- Holds the sounder that helps a crew to find a lost drone.
- The sounder is a cylinder, 9 mm across and 5.5 mm high, and weighs 0.8 g. Its sound must get out.
- Datum: the lower end of the rubber grommet, 4.6 mm across, at the flight board's rear left corner. An M2 screw hangs down through it and takes a lock nut.
- The board's underside is 1.2 mm above the datum, and its rear edge 6.8 mm behind the screw. The sounder's two wires go to pads 5.5 mm behind the screw.
- A propeller sweeps 7 mm below the datum.
- The board floats on its grommets; nothing may make it rigid.
- One per craft, 2,000 a year.

The screw and its nut are already there, so the holder is a small arm clamped between the grommet and the nut. It needs no fastener of its own.

I mould it in TPU. The arm is 1 mm thick and soft, so the board still floats. It is as wide as the grommet at the screw, with a 2.2 mm hole, and widens toward the sounder.

The sounder's centre is 12.5 mm from the screw. Turned rearward, that brings it behind the board's edge and close to its pads, so the wires stay short. A ring with a 1.2 mm wall holds it by friction: the bore is 8.8 mm for a 9 mm sounder. The ring is 5.5 mm high, as tall as the sounder, and keeps 1.5 mm above the propeller's sweep. It is open at both ends for the sound and the wires.

CAD program (FreeCAD, mm):

```python
"""Beeper holder."""

import math
import FreeCAD as App
import Part
from FreeCAD import Vector

SQUEEZE = 0.2
M2_CLEAR = 2.2
GROMMET_D = 4.6
BEEPER = (9, 5.5)
BEEPER_REACH = 12.5
HOLDER_WALL = 1.2
HOLDER_T = 1


def belt(x, r0, r1):
    """The face inside the belt round a circle r0 at the origin and a circle r1 at x."""
    a = math.acos((r0 - r1) / x)
    c, s = math.cos(a), math.sin(a)
    low0, high0 = Vector(r0 * c, -r0 * s, 0), Vector(r0 * c, r0 * s, 0)
    low1, high1 = Vector(x + r1 * c, -r1 * s, 0), Vector(x + r1 * c, r1 * s, 0)
    return Part.Face(Part.Wire([
        Part.Arc(high0, Vector(-r0, 0, 0), low0).toShape(),
        Part.LineSegment(low0, low1).toShape(),
        Part.Arc(low1, Vector(x + r1, 0, 0), high1).toShape(),
        Part.LineSegment(high1, high0).toShape(),
    ]))


r = BEEPER[0] / 2
holder = belt(BEEPER_REACH, GROMMET_D / 2, r).extrude(Vector(0, 0, -HOLDER_T))
holder = holder.fuse(Part.makeCone(r + HOLDER_WALL - 0.1, r + HOLDER_WALL, BEEPER[1], Vector(BEEPER_REACH, 0, -BEEPER[1])))
holder = holder.cut(Part.makeCylinder(r - SQUEEZE / 2, BEEPER[1] + 2, Vector(BEEPER_REACH, 0, -BEEPER[1] - 1)))
holder = holder.cut(Part.makeCylinder(M2_CLEAR / 2, HOLDER_T + 2, Vector(0, 0, -HOLDER_T - 1)))

result = holder.removeSplitter()
Part.show(result)
```
